Design the fitting that joins a landing leg to a drone's arm. The arm is a level carbon tube, 50 mm in diameter. A saddle already sits on its upper half, 52 mm long, with M5 threads at ±19 mm along the arm and ±32 across it. Your part closes round the lower half.

The leg is a 28 mm tube that comes up vertically under the arm. Its end is 33 mm below the arm's axis, and an M6 bolt crosses it 54 mm below the axis, parallel to the arm.

Two loads matter. In flight, struts pull the saddle upward with 2.4 kN, and your part has to take the tube with it. A hard landing pushes about 1.7 kN up the leg. The leg must come off with hand tools. It works outdoors in rain, and we need 100 a year.

The strut load arrives through the four M5 screws, 600 N each, so the part is first of all a clamp cap: 52 mm long, bored 50 mm, and stopping 0.5 mm short of the tube's middle so that it really grips. The screw heads sit in counterbores over 8.5 mm of metal.

Below it I leave a 36 mm square stem with a 28.4 mm socket, 37 mm deep. The leg's end stands on the socket's floor, so a landing presses straight into the arm through 8 mm of solid metal. The cross bolt keeps the leg from dropping out or turning. The stem's wall is 3.8 mm at its thinnest, and a 1 mm chamfer leads the tube in.

It is milled from 6061 bar: the profile first, then stem and socket from below. At 100 a year that needs no tooling of its own. Then it is anodised, because bare aluminium corrodes against carbon in the rain. Where stem and cap meet on the two sides of the arm, a 6.5 mm radius suits the cutter and avoids a sharp corner. On the stem's other two faces, which look along the arm, the corner under the cap is still drawn sharp: it needs a 1 mm radius, which a cutter with rounded corners leaves from below.

CAD program (CadQuery, mm):

```python
"""Leg socket."""

import cadquery as cq

TUBE_D = 50
SPLIT = 0.5                                 # each half of a clamp stops this short of the middle
CLEAR = {3: 3.4, 4: 4.5, 5: 5.5, 6: 6.6, 8: 9}
EYE_HOLE = 6.1
CLAMP_W = 76
CLAMP_BOLT = 32
NODE_L = 52
NODE_BOLT = 19
CAP_R = 29
CAP_EAR = 8
CAP_SEAT = 9
CAP_COUNTERBORE = 10
SKID_D = 28
LEG_TOP = 33
LEG_SOCKET = 70
LEG_BOLT = 54
LEG_SOCKET_D = SKID_D + 0.4
BOTH = (1, -1)


def mirrored(half):
    """A whole outline from its half at +x."""
    return [*half, *[(-x, y) for x, y in reversed(half) if x]]


def screws(z, d, depth):
    """Cylinders at the four clamp screws, hanging from the height z."""
    return (
        cq.Workplane("XY", origin=(0, 0, z))
        .rarray(2 * NODE_BOLT, 2 * CLAMP_BOLT, 2, 2)
        .circle(d / 2)
        .extrude(-depth)
    )


stem = SKID_D / 2 + 4
corner = -CAP_R + 4
body = (
    cq.Workplane("YZ")
    .polyline(mirrored([(stem, -LEG_SOCKET), (stem, corner), (CLAMP_W / 2, -CAP_EAR), (CLAMP_W / 2, -SPLIT)]))
    .close()
    .extrude(NODE_L / 2, both=True)
    .edges(cq.selectors.BoxSelector((-1, -stem - 1, corner - 1), (1, stem + 1, corner + 1)))
    .fillet(6.5)
)
for t in BOTH:
    body = body.cut(
        cq.Workplane("XY")
        .box(NODE_L - stem, 2 * CLAMP_W, LEG_SOCKET - LEG_TOP)
        .translate((t * (stem + NODE_L) / 2, 0, -(LEG_TOP + LEG_SOCKET) / 2))
    )

# Bores the open part for the tube, and drills and counterbores it for its M5 screws.
body = (
    body.cut(cq.Workplane("YZ").circle(TUBE_D / 2).extrude(NODE_L, both=True))
    .cut(screws(0, CLEAR[5], CAP_SEAT))
    .cut(screws(-CAP_SEAT, CAP_COUNTERBORE, 40))
)

socket = cq.Workplane("XY", origin=(0, 0, -LEG_SOCKET)).circle(LEG_SOCKET_D / 2).extrude(LEG_SOCKET - LEG_TOP)
body = body.cut(socket).faces("<Z").edges("%CIRCLE").chamfer(1)

bolt = cq.Workplane("YZ").center(0, -LEG_BOLT).circle(EYE_HOLE / 2).extrude(NODE_L, both=True)
result = body.cut(bolt)
```
